This part brings a gear motor's torque to the balls of a screwdriver's slipping clutch. It should let go near 0.25 N m, with a spring that starts at 28 N and can be set higher.

Heights count from the lower face of the bearing that carries the part: 8 x 16 x 5 mm, inner ring 10.6 mm outside. The gear case begins at +7. The motor's 4 mm shaft comes down to -5, with a flat 1.5 mm from its axis up to +3. From below, the spindle's 3.94 mm tip rises to -5.4 and needs guiding.

Two 3.5 mm balls press upwards, 5.5 mm from the axis, with centres at -9.53 when engaged. Their cage's top is at -8.9. The housing's bore is 17 mm below the bearing. The motor's peak is 0.56 N m. Yearly volume is 30, and everything is greased.

Slipping near 0.25 N m settles the ball seats. They are 90 degree dimples, 3.3 mm across, so the flanks stand at 45 degrees. The spring's 28 N at 5.5 mm then gives 0.155 N m before friction; friction and more spring preload bring the rest, to be measured.

The body is 15.8 mm across, 0.6 mm clear of the housing, and its face stays 0.2 mm above the cage. One 4 mm bore runs right through: the motor's shaft enters from above and the spindle's tip from below, so both share one axis. An M3 set screw at -3 bears on the shaft's flat.

The journal is 8.006 mm, for a press fit in the bearing. A 10 mm shoulder touches only the inner ring.

It is turned from 42CrMo4, with bearing seat and bore in one chucking. The dimples are sunk on the mill, and their face is hardened and ground, since the balls jump over it at every slip.

The part in CadQuery (millimetres):

```python
"""Clutch hub. The lower face of its bearing, from which the heights count, is at z = 70 here."""

import cadquery as cq

LEAD_IN = 0.4
HUB_BEARING_Z = 70
BALL_R = 5.5
DIMPLE_D = 3.3
HUB_D, HUB_Z, HUB_SCREW_Z, HUB_BORE = 15.8, 61.3, 67, 4
CLUTCH_HUB = [(HUB_D, HUB_Z), (HUB_D, 69.5), (10, 69.5), (10, HUB_BEARING_Z), (8.006, HUB_BEARING_Z), (8.006, 75.6), (7.2, 76)]  # journal k5


def turned(outline):
    """A solid about z from (diameter, z) corners."""
    points = [(0, outline[0][1]), *[(d / 2, z) for d, z in outline], (0, outline[-1][1])]
    return cq.Workplane("XZ").polyline(points).close().revolve(360, (0, 0, 0), (0, 1, 0))


# The bore, with a lead-in chamfer at both ends
hub = (
    turned(CLUTCH_HUB)
    .faces("<Z")
    .workplane()
    .hole(HUB_BORE)
    .edges("%CIRCLE")
    .edges(cq.selectors.RadiusNthSelector(0))
    .chamfer(LEAD_IN)
)

# Ball dimples in the lower face
for y in (-BALL_R, BALL_R):
    hub = hub.cut(cq.Solid.makeCone(DIMPLE_D / 2, 0, DIMPLE_D / 2, cq.Vector(0, y, HUB_Z), cq.Vector(0, 0, 1)))

# Screw hole, from the +x side into the bore
screw_hole = cq.Workplane("YZ", origin=(0, 0, HUB_SCREW_Z)).circle(3 / 2).extrude(HUB_D / 2)

result = hub.cut(screw_hole)
```
